This part closes the gearbox in a robot cleaner's left wheel arm and steadies its shafts. Take the axle's axis as origin, forward and up as positive, and depth outward from the plane of the screw bosses: the case is a round-ended ABS box, 27.2 mm wide outside and 23.6 inside, whose end centres are the axle and the motor, 54.1 mm forward; 2.2 mm screws stand at (8, 15.4), (40, 15.4), (24, −15.4) and (−15.4, 0), and a 1.5 mm O-ring lies on a rim at −1.2. Gear pins of 2 mm, 13.6, 27.1 and 40.6 forward, end at +4.8, −1.2 and −3.8, their gears at +3.4, −4.4 and −8.4; the motor's pinion, which must not creep off, ends at −12.2. The output gear, of acetal and 20.3 mm across, ends at +3.6 in an 8.4 mm journal, which reaches +6.4 and bears 57 N at 98 rpm. Room ends at +8 near the axle and +4.9 elsewhere; 50,000 a year, amid wet dust.

The cover is also a bearing, so I chose PBT, which runs well against an acetal journal and hardly swells. PA6 runs as well, but swells in the wet: 3 % of water makes it some 0.7 % longer, and soaked it takes up three times as much. Over the 77.3 mm length of the lip that is already 0.5 mm, where the ABS case leaves 0.4 mm of play in all.

A 2 mm plate follows the case and squeezes the O-ring from 1.5 to 1.2 mm. A lip 2.2 mm deep centres it, with 0.2 mm of play to the case.

Only the last gear stage stands above the plate's plane, so only there does the cover bulge. The dome's roof is 2 mm thick and tops out at +5.8, inside the room given.

The journal runs in an 8.6 mm bore through that roof. After the lead-in chamfer 2.2 mm bears: 57 / (8.4 × 2.2) = 3.1 MPa, and only at peak torque. A bore open to the outside lets wet dust into the bearing and the gears, through the 0.1 mm gap round the journal. So the bore runs on to +6.8 in a collar 11.6 mm across and is closed there by a 1 mm end wall. That clears the journal's end by 0.4 mm, and the gear has only 0.2 mm to the roof, so the journal never rubs on the end wall. The collar tops out at +7.8, still inside the room.

Bosses of 4.2 mm with 2.1 mm holes take the three gear pins and end 0.2 mm off the gears, which sets their end play. A 3 mm post stops 1.2 mm from the motor's pinion, so the pinion can't creep out of mesh.

Four ears take the screws. All of it draws in one direction.

CAD program (build123d, mm):

```python
"""Left arm cover, moulded in PBT.

Sketches are drawn in (distance rearward of the axle, height over the floor) and extruded outward.
The brief's origin lies here at (0, 35, 142.4), and its forward is minus the first coordinate.
"""

import math
from build123d import *

WALL = 2
DRAFT = 0.6
SMALL_CLEAR = 2.5
MODULE = 0.6
PINION = 12
GEAR = 33
FACE, LEVEL = 3.6, 4
CENTRES = MODULE * (PINION + GEAR) / 2
FINAL_MODULE, FINAL_PINION, FINAL_GEAR, FINAL_FACE = 0.8, 10, 24, 7.4  # the wheels' last stage: 32 MPa at the teeth's roots at peak torque
FINAL_CENTRES = FINAL_MODULE * (FINAL_PINION + FINAL_GEAR) / 2
WHEEL_D = 70
AXLE_Z = WHEEL_D / 2
ARM_X, ARM_COVER_X, ARM_R = 124, 142.4, 13.6
ARM_GEAR_X = ARM_X + WALL + 0.4
ARM_DOME_X = ARM_GEAR_X + 3 * LEVEL + FINAL_FACE + 0.4
ARM_MOTOR_Y = -3 * CENTRES - FINAL_CENTRES
ARM_GEAR_YS = [ARM_MOTOR_Y + k * CENTRES for k in (1, 2, 3)]
ARM_PIN_XS, ARM_PIN_LS = (124.6, 127.2, 129.2), (14, 14, 18)
ARM_EARS = ((-40, 50.4), (-8, 50.4), (-24, 19.6), (15.4, 35))


def polar(r, angle, centre=(0, 0)):
    return centre[0] + r * math.cos(math.radians(angle)), centre[1] + r * math.sin(math.radians(angle))


def bearing_of(a, b):
    return math.degrees(math.atan2(b[1] - a[1], b[0] - a[0]))


def disc(d, at=(0, 0)):
    return Face(Wire.make_circle(d / 2, Plane((*at, 0))))


def discs(d, places):
    return [disc(d, at) for at in places]


def hull(*circles):
    """The taut outline round circles (centre, radius), given anticlockwise."""
    pairs = list(zip(circles, circles[1:] + circles[:1]))
    normals = [bearing_of(a, b) - math.degrees(math.acos((r - s) / math.dist(a, b))) for (a, r), (b, s) in pairs]
    edges = []
    for ((a, r), (b, s)), normal, after in zip(pairs, normals, normals[1:] + normals[:1]):
        edges.append(Edge.make_line(polar(r, normal, a), polar(s, normal, b)))
        edges.append(Edge.make_three_point_arc(*[polar(s, normal + (after - normal) % 360 * f, b) for f in (0, 0.5, 1)]))
    return Face(Wire(edges))


def slot(a, b, width):
    return hull((a, width / 2), (b, width / 2))


def less(a, *holes):
    return a.cut(*holes).face()


def prism(face, z0, z1, draft=None, on=Plane.XY):
    """The sketch, at its size at z0, extruded to z1; walls over 3 high lean in by the draft."""
    draft = DRAFT * (abs(z1 - z0) > 3) if draft is None else draft
    solid = Solid.extrude(Pos(0, 0, z0) * face, (0, 0, z1 - z0))
    if draft:
        walls = [f for f in solid.faces() if abs(f.normal_at().Z) < 0.001]
        solid = solid.draft(walls, Plane((0, 0, z0), z_dir=(0, 0, math.copysign(1, z1 - z0))), draft)
    return on.location * solid


def pad(faces, z0, z1, draft=None, on=Plane.XY, mode=Mode.ADD):
    add([prism(face, z0, z1, draft, on) for face in (faces if isinstance(faces, list) else [faces])], mode=mode)


def pocket(faces, z0, z1, draft=None, on=Plane.XY):
    pad(faces, z0, z1, draft, on, Mode.SUBTRACT)


def holes(d, places, z0, z1, on=Plane.XY):
    """Cored holes with their mouths at z0; deep ones get draft."""
    pocket(discs(d, places), z0, z1, 0.55 * (abs(z1 - z0) > 3.5 * d), on)


def lead_in(d, at, mouth, inward=1):
    """A 0.4 chamfer at the mouth of a bore."""
    add(Solid.make_cone(d / 2 + 0.4, d / 2 - 0.1, 0.5, Plane((*at, mouth), z_dir=(0, 0, inward))), mode=Mode.SUBTRACT)


def arm_outline(grow=0):
    return slot((ARM_MOTOR_Y, AXLE_Z), (0, AXLE_Z), 2 * (ARM_R + grow))


def dome_outline(grow=0):
    """The room of the last stage."""
    return hull(((ARM_GEAR_YS[2], AXLE_Z), 5.8 + grow), ((0, AXLE_Z), ARM_R - WALL - 1 + grow))


out, dome = ARM_COVER_X + WALL, ARM_DOME_X + WALL
bore_end = ARM_DOME_X + 3  # 0.4 beyond the journal's end
with BuildPart() as cover:
    pad([arm_outline(-0.2), *discs(5.2, ARM_EARS)], ARM_COVER_X, out)
    pad(dome_outline(1.8), out, dome)
    pad(disc(11.6, (0, AXLE_Z)), dome, bore_end + 1)  # collar and end wall, which keep wet dust out of the journal's bore
    pocket(dome_outline(), ARM_COVER_X, ARM_DOME_X)
    pad(less(arm_outline(-WALL), arm_outline(-WALL - 0.95)), ARM_COVER_X, ARM_COVER_X - 2.2)  # pilot lip
    pad(disc(3, (ARM_MOTOR_Y, AXLE_Z)), ARM_GEAR_X + LEVEL + 1, ARM_COVER_X + 1, -DRAFT)  # keeps the pinion on its shaft
    ends = [ARM_GEAR_X + (k + 1) * LEVEL + FACE + 0.2 for k in (0, 1)] + [ARM_DOME_X - 0.2]
    for y, start, length, end, inside in zip(ARM_GEAR_YS, ARM_PIN_XS, ARM_PIN_LS, ends, (ARM_COVER_X, ARM_COVER_X, ARM_DOME_X)):
        pad(disc(4.2, (y, AXLE_Z)), inside + 1, end)
        holes(2.1, [(y, AXLE_Z)], end, start + length + 0.1)
    holes(8.6, [(0, AXLE_Z)], ARM_DOME_X, bore_end)
    lead_in(8.6, (0, AXLE_Z), ARM_DOME_X)
    holes(SMALL_CLEAR, ARM_EARS, ARM_COVER_X, out)

result = cover.part
```
